This is the fixed jaw of an outdoor clamp that taps overhead cables. Datum: bolt axis and underside; x runs along the cables, y towards the main.

- Bolt from below: M8, head 20 × 4.5 mm, neck 8 mm square × 5 mm. It pulls 8.8 kN, must not turn and must stay dead.
- Two live blades, 1.9 mm thick, at x = ±10.6. Their backs lie at z = 9, from y = −18.4 to 22. Main teeth span y = 14.8 to 23.2.
- Jaw face at z = 20. Its rubber pad fits troughs of R10 × 5.7 deep at y = 19 and R9.5 × 3 at y = −15, with 1 mm rims round the blades.
- Moving jaw: 33.6 mm wide, 3.3 mm pegs 36.4 mm over their ends. They run between z = 27 and 45; the jaw tilts but must not turn.
- Main, 7 to 16 mm, enters sideways. Service wire, up to 11 mm, passes through either end.
- Wire-end cap: flange 21 × 2.7 mm, sleeve 15 mm; tether tab 2 mm thick, waist 8 mm.
- Length: 60 mm. Yearly: 500,000.

The part carries 8.8 kN, guides a jaw and insulates a bolt, and 500,000 a year pays for a mould. I choose injection-moulded PA6-GF30 V0.

Two end walls, 34 mm apart inside, guide the moving jaw. Each has a 3.7 mm peg slot, a 14.4 mm wire window and a 20.4 mm pocket that grips the cap's flange. All open downward, so cores from below form them. Overall length is 46.4 mm.

An 11.4 mm square sleeve rises round the bolt to z = 42.2. Two ribs beside it stop the main: a 7 mm cable rests with its centre at y = 15.2, over the teeth.

The blade slots narrow to 1.8 mm at the floor and so grip the 1.9 mm blades. Two backs of 40 × 1.9 mm press on the floors with about 58 MPa, so creep needs a heat test.

Crush ribs leave 7.8 mm for the bolt's 8 mm neck. A slit clip on the front holds the tether's waist.

The model, in CadQuery:

```python
"""Lower body."""

import cadquery as cq
from math import cos, radians, sin, sqrt, tan

DRAFT, PLAY, EDGE_R = 0.6, 0.1, 0.5
MAIN_Y, SERVICE_Y = 19, -15
TROUGHS = [(MAIN_Y, 10, 5.7), (SERVICE_Y, 9.5, 3)]  # place, radius, depth
BLADE_X, BLADE_T, BLADE_DEPTH, BLADE_GRIP = 10.6, 1.9, 11, 0.1
TEETH = [(SERVICE_Y, 1.9, 3.2, (3.1, 3, 3, 3.1)), (MAIN_Y, 2.8, 3.8, (1.6, 0.4, 0.4, 1.3))]  # place, pitch, height, tips
ROOT_LAND = 0.6
ANVIL = [(4.4, 3.4), (6.3, 3.3)]  # at each side of the service teeth; opposite anvils butt before the tips can meet
TANG = (-18.4, 22)  # the part that is pressed into the slot
BLADE_ENDS = (SERVICE_Y - ANVIL[1][0], MAIN_Y + 2 * TEETH[1][1] - ROOT_LAND / 2)
PAD_T = 0.9
SEAL_GRIP = 0.25
PLUG_T = 1
WELL_DEPTHS, WELL_RAMP = (6.6, 9.2), (11, 15)  # deeper under the main trough
FACE_Z, BASE_HALF, SOLE_HALF, FLANK_X = 20, 17, 14.5, 14.1
FRONT_Y, REAR_Y, SOLE_Y, SOLE_R = -24.6, 28.6, (-13, 16.3), 2
FRONT_KNEE, REAR_KNEE = 13, (27.6, 9)
PANEL_Y, PANEL_Z, PANEL_R = (-14.5, 17.5), 8.3, 1.5
CORE, CORE_PITCH, OUTER_CORE_X = (1.6, 2.8), 3, 12
CORE_Y = (-20.8, -16.5)
FLANK_CORE_Y = (-11.6, -6.8, 6.8, 11.6, 16.4, 21.2)
CORE_ROWS = [(CORE_Y, 15, CORE_PITCH, 4), ((*CORE_Y, FLANK_CORE_Y[0]), 11.5, 5 * CORE_PITCH, 2),
             ((CORE_Y[1], *FLANK_CORE_Y), 6.5, 2 * OUTER_CORE_X, 2)]  # places, top, pitch, count
SOLE_CELLS = [(14, 4, 13), (19.6, 4.4, 12), (24.8, 3, 13)]  # place, length, depth
FACE_CELLS, FACE_CELL_W = [(-9.6, 6.6, 11.5), (8.3, 4, 11.5)], 7.4  # between the guide ribs
SLEEVE_W, SLEEVE_R, SLEEVE_TOP, SLEEVE_LEAD = 11.4, 1.5, 42.2, 0.4
GUIDE_RIB_X, GUIDE_RIB_ENDS, GUIDE_RIB_H = (3.8, 5.6), (-12, 14), 17  # guide ribs that stop each cable over its teeth
CRADLES = [(SERVICE_Y, 11.2, -0.6), (MAIN_Y + 0.7, 16, -3.4)]  # the room they leave a cable: place, width, floor
BOLT_HOLE, HEAD_SEAT, HEAD_RECESS = 8.4, 5, 20.8
SQUARE_HOLE, RIB_D, RIB_PITCH = 8.6, 0.8, 5.4  # crush ribs hold the bolt's square neck
CLIP_HALF, CLIP_GAP, CLIP_H, CLIP_WALL = 5.6, 3.5, 2.7, 1.5
CLIP_BACK, CLIP_PAD_HALF, CLIP_PAD_LOW = -26.5, 6, 13.8
FOOT_X, FOOT_Z, GUIDE_X, HOOD_X, SKIN = 15.5, 12, 19.6, 23.2, 1
GUIDE_FRONT, HOOD_FRONT, WALL_REAR = -29.2, -28.5, 6.6
GUIDE_KNEE, GUIDE_BROW, GUIDE_CREST, GUIDE_TOP = (-29, 38.3), (-26.8, 45.2), (-6, 4.8), 50
GUIDE_STEP = 0.3  # ledges at the knee and the crest
HOOD_LOW, HOOD_REAR, HOOD_SLOPE, HOOD_R = 14.7, 40.6, 16, 10.5
WINDOW_W, WINDOW_TOP, WINDOW_FLARE = 14.4, 39.6, 2
POCKET_W, POCKET_TOP = 20.4, 38.5  # the flange stops in line with the wire and slides down with it, gripped all the way
ARCH_CORING, HOOD_CORING = (16, 43.5), (-3, 5.4)
SLOT_W, SLOT_TOP = 3.7, 46.8
RAMP_FOOT = (0.9, 39.4)  # floor of the bayonet groove, at 45 degrees
DIMPLE_D, DIMPLE_Z = 2.4, 46.2
BEAD_D, BEAD_Y = 1, -24.8
LIP_H = 1.2
PEG_X = 18.2
CELL_W, CELL_PITCH = 3.8, 5.2  # coring under the seal
NECK_H = 5
TAB_T = 2
TAB_NECK = 8
LEAN = tan(radians(DRAFT))
NECK_TOP = HEAD_SEAT + NECK_H + 6 * PLAY
LOWER_JAW = (0, 0, FACE_Z)


def outline(points):
    """A bar along x that has these corners."""
    return cq.Workplane("YZ", origin=(-2 * HOOD_X, 0, 0)).polyline(points).close().extrude(4 * HOOD_X)


def both_sides(points):
    return points + [(-u, v) for u, v in reversed(points)]


def crossed(side, end):
    """The solid that has the bar side seen along x, and the corners end seen along y."""
    return side.intersect(cq.Workplane("XZ", origin=(0, 2 * REAR_Y, 0)).polyline(end).close().extrude(4 * REAR_Y))


def rounded(width, length, radius):
    return cq.Sketch().rect(width, length).vertices().fillet(radius)


def arch(y, width, top, flare=DRAFT):
    """A round-headed shape that widens down to height 0."""
    r, a = width / 2, radians(flare)
    half, spring = r * cos(a), top - r + r * sin(a)
    foot = half + spring * tan(a)
    return (
        cq.Workplane("YZ", origin=(-2 * HOOD_X, 0, 0))
        .moveTo(y - half, spring)
        .threePointArc((y, top), (y + half, spring))
        .lineTo(y + foot, 0)
        .lineTo(y - foot, 0)
        .close()
        .extrude(4 * HOOD_X)
    )


def blade_back():
    """The corners of a blade's back, and so of its slot's floor, from the rear to the front."""
    shoulder, tang = WELL_DEPTHS
    front, rear = ([(end, -shoulder), (y, -tang), (y, -BLADE_DEPTH)] for end, y in zip(BLADE_ENDS, TANG))
    return rear + front[::-1]


def wells(grip=0):
    """The wells round both blades; wider by grip, their mouths are the seal's plugs."""
    (front, rear), (shallow, deep) = BLADE_ENDS, (-depth for depth in WELL_DEPTHS)
    floor = [(FRONT_Y, shallow), *zip(WELL_RAMP, (shallow, deep)), (TANG[1] + PLUG_T, deep), (rear + PLUG_T + SEAL_GRIP, shallow)]
    mouth = rounded(BLADE_T + 2 * PLUG_T + grip, rear - front + 2 * PLUG_T + grip, PLUG_T + grip / 2)
    return (
        cq.Workplane("XY")
        .pushPoints([(x, (front + rear) / 2) for x in (-BLADE_X, BLADE_X)])
        .placeSketch(mouth)
        .extrude(-BLADE_DEPTH, taper=DRAFT)
        .intersect(outline([*floor, (REAR_Y, PAD_T), (FRONT_Y, PAD_T)]))
    )


def cells(rows, width=CELL_W, count=3):
    """Rows of cored cells that rise from height 0."""
    solid = cq.Workplane("XY")
    for y, length, depth in rows:
        lean = depth * LEAN
        solid = solid.union(
            cq.Workplane("XY", origin=(0, y, 0))
            .rarray(CELL_PITCH, 1, count, 1)
            .placeSketch(rounded(width + 2 * lean, length + 2 * lean, EDGE_R + lean))
            .extrude(depth, taper=DRAFT)
        )
    return solid


def jaw_hollows():
    """The cable troughs, the slots that the blades are pressed into, and the wells over these."""
    half, lean = (BLADE_T - BLADE_GRIP) / 2, BLADE_DEPTH * LEAN
    side = outline([*blade_back(), *[(y, 0) for y in BLADE_ENDS]])
    slot = crossed(side, both_sides([(half, -BLADE_DEPTH), (half + lean, 0)]))
    hollows = wells()
    for y, radius, depth in TROUGHS:
        chord = sqrt(depth * (2 * radius - depth))  # half the trough's width at the face
        hollows = hollows.union(
            cq.Workplane("YZ", origin=(-BASE_HALF, 0, 0))
            .moveTo(y - chord, 0)
            .threePointArc((y, -depth), (y + chord, 0))
            .close()
            .extrude(2 * BASE_HALF)
        )
    for x in (-BLADE_X, BLADE_X):
        hollows = hollows.union(slot.translate((x, 0, 0)))
    return hollows


def wall_hollows(inner):
    """Window, peg slot, flange pocket and coring of one end wall, from x = inner outward; all are open downward."""
    lean = GUIDE_TOP * LEAN / 2
    pocket = [(GUIDE_X - lean, 0), (HOOD_X - SKIN + lean, 0), (HOOD_X - SKIN - lean, GUIDE_TOP), (GUIDE_X + lean, GUIDE_TOP)]
    window, slot = ([(inner, 0), (x + SKIN, 0), (x, GUIDE_TOP), (inner, GUIDE_TOP)] for x in (HOOD_X, GUIDE_X))
    front, rear = HOOD_CORING
    coring = outline([(front, 0), (rear, 0), (rear - 2 * lean, HOOD_REAR - SKIN), (front + 2 * lean, HOOD_REAR + SKIN)])
    return (
        crossed(arch(SERVICE_Y, WINDOW_W, WINDOW_TOP, WINDOW_FLARE), window)
        .union(crossed(arch(0, SLOT_W, SLOT_TOP), slot))
        .union(crossed(arch(SERVICE_Y, POCKET_W, POCKET_TOP), pocket))
        .union(crossed(arch(SERVICE_Y, *ARCH_CORING), pocket))
        .union(crossed(coring, pocket))
    )


def bayonet_groove():
    """Leads a peg into its slot from above; a peg that strays into it slides back down the floor."""
    y, z = RAMP_FOOT
    rise = GUIDE_TOP + 1 - z
    lean = rise * LEAN
    return crossed(outline([(y, z), (y + rise, z + rise), (y - lean, z + rise)]),
                   [(FOOT_X, z), (PEG_X + PLAY, z), (PEG_X + PLAY + lean, z + rise), (FOOT_X, z + rise)])


def end_wall():
    lean = (GUIDE_TOP - FACE_Z) * LEAN
    knee, crest = (GUIDE_KNEE[0] + GUIDE_STEP, GUIDE_KNEE[1]), (GUIDE_CREST[0], GUIDE_TOP - GUIDE_STEP)
    guide = outline([(GUIDE_FRONT, FACE_Z), GUIDE_KNEE, knee, GUIDE_BROW, crest, *[(y, GUIDE_TOP) for y in GUIDE_CREST], (WALL_REAR, FACE_Z)])
    peak = HOOD_REAR + (WALL_REAR - HOOD_FRONT) * tan(radians(HOOD_SLOPE))
    hood = (
        outline([(HOOD_FRONT, FACE_Z), (HOOD_FRONT + lean, peak), (WALL_REAR - lean, HOOD_REAR), (WALL_REAR, FACE_Z)])
        .edges("|X and >Z")
        .fillet(HOOD_R)
    )
    wall = crossed(hood, [(GUIDE_X - SKIN, FACE_Z), (HOOD_X, FACE_Z), (HOOD_X - lean, GUIDE_TOP), (GUIDE_X - SKIN + lean, GUIDE_TOP)])
    wall = wall.faces(">X").edges("not <Z").fillet(EDGE_R)
    wall = wall.union(crossed(guide, [(BASE_HALF, FACE_Z), (GUIDE_X, FACE_Z), (GUIDE_X - lean, GUIDE_TOP), (BASE_HALF + lean, GUIDE_TOP)]))
    # foot, with a gusset to the front wall
    corners = [(FOOT_X, FRONT_Y + lean), (BASE_HALF, GUIDE_BROW[0]), (BASE_HALF, GUIDE_FRONT), (GUIDE_X, GUIDE_FRONT),
               (GUIDE_X, HOOD_FRONT), (HOOD_X, HOOD_FRONT), (HOOD_X, WALL_REAR), (FOOT_X, WALL_REAR)]
    foot_top = cq.Wire.makePolygon([cq.Vector(x, y, FACE_Z) for x, y in corners], close=True)
    foot_end = foot_top.offset2D((FOOT_Z - FACE_Z) * LEAN, "intersection")[0].moved(cq.Location((0, 0, FOOT_Z - FACE_Z)))
    wall = wall.union(cq.Workplane(obj=cq.Solid.makeLoft([foot_top, foot_end], True)))
    slope = cq.Plane(origin=(HOOD_X, 0, HOOD_LOW), xDir=(0, 1, 0), normal=(FOOT_Z - HOOD_LOW, 0, HOOD_X - BASE_HALF + EDGE_R))
    wall = wall.cut(cq.Workplane(slope).rect(4 * REAR_Y, 4 * HOOD_X).extrude(-FACE_Z))
    # bead up the inner face
    bead = (
        cq.Workplane("XY", origin=(BASE_HALF + PLAY, BEAD_Y, FACE_Z))
        .circle(BEAD_D / 2)
        .workplane(offset=GUIDE_BROW[1] - FACE_Z)
        .center(lean - PLAY, 0)
        .circle(BEAD_D / 4)
        .loft()
    )
    dimple = (
        cq.Workplane("XY", origin=((GUIDE_X + HOOD_X) / 2 - lean, SERVICE_Y, DIMPLE_Z))
        .circle(DIMPLE_D / 2)
        .extrude(DIMPLE_D)
    )
    return wall.union(bead).cut(wall_hollows(FLANK_X)).cut(bayonet_groove()).cut(dimple)


def tower():
    """The sleeve that insulates the bolt, and two guide ribs along it, which also brace the lower jaw"""
    (front, rear), (inner, outer), low = GUIDE_RIB_ENDS, GUIDE_RIB_X, -WELL_DEPTHS[0]
    lean = (GUIDE_RIB_H - low) * LEAN
    side = outline([(front, low), (rear, low), (rear - lean, GUIDE_RIB_H), (front + lean, GUIDE_RIB_H)])
    for y, width, floor in CRADLES:
        cradle = arch(0, width, GUIDE_RIB_H - floor).rotate((0, 0, 0), (1, 0, 0), 180)
        side = side.cut(cradle.translate((0, y, GUIDE_RIB_H)))
    rib = crossed(side, [(inner, low), (outer, low), (outer - lean, GUIDE_RIB_H), (inner + lean, GUIDE_RIB_H)])
    return (
        cq.Workplane("XY")
        .placeSketch(rounded(SLEEVE_W, SLEEVE_W, SLEEVE_R))
        .extrude(SLEEVE_TOP - FACE_Z, taper=DRAFT)
        .faces(">Z")
        .edges()
        .chamfer(SLEEVE_LEAD)
        .union(rib)
        .union(rib.mirror("YZ"))
    )


def lower_hollows():
    """What opens to the lower jaw's face: troughs, slots, coring and the bolt's bore."""
    face_cells = cells(FACE_CELLS, FACE_CELL_W, 1).rotate((0, 0, 0), (0, 1, 0), 180)
    bore = cq.Workplane("XY", origin=(0, 0, NECK_TOP)).circle(BOLT_HOLE / 2).extrude(SLEEVE_TOP, taper=-DRAFT)
    return jaw_hollows().cut(tower()).union(face_cells).translate(LOWER_JAW).union(bore)


side = (
    outline([(FRONT_Y, FACE_Z), (FRONT_Y + PLAY, FRONT_KNEE), *[(y, 0) for y in SOLE_Y], REAR_KNEE, (REAR_Y, FACE_Z - LIP_H), (REAR_Y, FACE_Z)])
    .edges("|X and <Z")
    .fillet(SOLE_R)
)
flanks = cq.Workplane("XY")  # reliefs at the corners of each end face
for y, sole in zip(PANEL_Y, SOLE_Y):
    flanks = flanks.union(
        outline([(sole, -1), (y, PANEL_Z), (2 * y, PANEL_Z), (2 * y, -1)])
        .edges(cq.selectors.NearestToPointSelector((0, y, PANEL_Z)))
        .fillet(PANEL_R)
    )
relief = crossed(flanks, [(FLANK_X, -1), (HOOD_X, -1), (HOOD_X, FACE_Z), (FLANK_X + FACE_Z * LEAN, FACE_Z)])
pad = outline([(FRONT_Y + 1, FACE_Z), (CLIP_BACK, FACE_Z), (CLIP_BACK, FACE_Z - CLIP_H), (CLIP_BACK + PLAY, CLIP_PAD_LOW), (FRONT_Y + 1, FRONT_KNEE)])
wall = end_wall()
body = (
    crossed(side, both_sides([(SOLE_HALF, 0), (BASE_HALF - PLAY, FACE_Z)]))
    .cut(relief)
    .cut(relief.mirror("YZ"))
    .union(wall)
    .union(wall.mirror("YZ"))
)

# clip for the tether
neck_half = (TAB_NECK + PLAY) / 2
clip = (
    cq.Workplane("XY", origin=(0, CLIP_BACK, FACE_Z))
    .polyline([(CLIP_GAP / 2, -TAB_T - CLIP_WALL), (CLIP_HALF, -TAB_T - CLIP_WALL), (CLIP_HALF, 0),
               (neck_half, 0), (neck_half, -TAB_T), (CLIP_GAP / 2, -TAB_T)])
    .close()
    .extrude(-CLIP_H)
    .edges("|Z and <Y")
    .fillet(EDGE_R)
)
body = (
    body.union(crossed(pad, both_sides([(CLIP_PAD_HALF - PLAY, FRONT_KNEE), (CLIP_PAD_HALF, FACE_Z)])))
    .union(clip)
    .union(clip.mirror("YZ"))
)

body = body.union(tower().translate(LOWER_JAW)).cut(lower_hollows())

# seat for the DIN 603 head and square neck
body = body.cut(cq.Workplane("XY").circle(HEAD_RECESS / 2).extrude(HEAD_SEAT, taper=DRAFT))
neck = (
    cq.Workplane("XY")
    .rect(SQUARE_HOLE, SQUARE_HOLE)
    .extrude(NECK_TOP)
    .cut(cq.Workplane("XY").rarray(SQUARE_HOLE, RIB_PITCH, 2, 2).circle(RIB_D / 2).extrude(NECK_TOP))
    .cut(cq.Workplane("XY").rarray(RIB_PITCH, SQUARE_HOLE, 2, 2).circle(RIB_D / 2).extrude(NECK_TOP))
)
body = body.cut(neck)

# coring between the ribs of the underside
for places, top, pitch, count in CORE_ROWS:
    width, length = (size + 2 * top * LEAN for size in CORE)
    for y in places:
        body = body.cut(
            cq.Workplane("XY", origin=(0, y, 0))
            .rarray(pitch, 1, count, 1)
            .rect(width, length)
            .extrude(top, taper=DRAFT)
        )
body = body.cut(cells(SOLE_CELLS))

result = body
```
